Twelve small anchors a year are to be cast into the soft silicone face of an android, so that the face can be peeled off and finds its place again. Datum is the skin's inside surface.

The skin is 2.8 mm thick and very soft: 0.07 MPa stretches it to twice its length. Each anchor drops into a 5.2 mm bore in the hard parts behind the skin, and meets a magnet, 5 mm across, that lies 1.3 mm down. The pull wanted is 6 N. Servos drag the skin sideways through the anchor with up to 3 N. A ring of woven net, 12 mm outside, 5 mm inside and 0.3 mm thick, goes on from the inside and spreads the load in the silicone. Nothing may show or be felt on the face.

A magnet has to pull it and rust would show through the skin, which points to a ferritic stainless steel. I turn it from 430 bar and part it off; a common 300-series grade would hardly be attracted.

The pin is 5 mm across and stands 1.3 mm proud, so its end meets the magnet face to face. It has 0.1 mm of play all round in the bore, whose wall takes the sideways 3 N. A 0.3 mm chamfer helps it in.

The flange is 8 mm across and 0.6 mm thick, and lies 1.1 mm deep in the skin. That leaves 1.1 mm of silicone over it toward the face. On its own it would press on 31 mm², or 0.20 MPa at 6 N, and tear its way out in time. The net rests against its inner side and raises the area to 93 mm², or 0.06 MPa. The whole stud is 3 mm long.

The model, in CadQuery:

```python
"""Skin stud. The inside of the skin is z = 0."""

import cadquery as cq

STUD_PROUD, STUD_SUNK, STUD_FLANGE, STUD_FLANGE_T, STUD_CHAMFER = 1.3, 1.1, 8, 0.6, 0.3
MAGNET_D = 5

# A profile of (radius, z), turned about z.
STUD = [(0, -STUD_SUNK - STUD_FLANGE_T), (STUD_FLANGE / 2, -STUD_SUNK - STUD_FLANGE_T), (STUD_FLANGE / 2, -STUD_SUNK), (MAGNET_D / 2, -STUD_SUNK),
        (MAGNET_D / 2, STUD_PROUD - STUD_CHAMFER), (MAGNET_D / 2 - STUD_CHAMFER, STUD_PROUD), (0, STUD_PROUD)]

result = cq.Workplane("XZ").polyline(STUD).close().revolve(360, (0, 0), (0, 1))
```
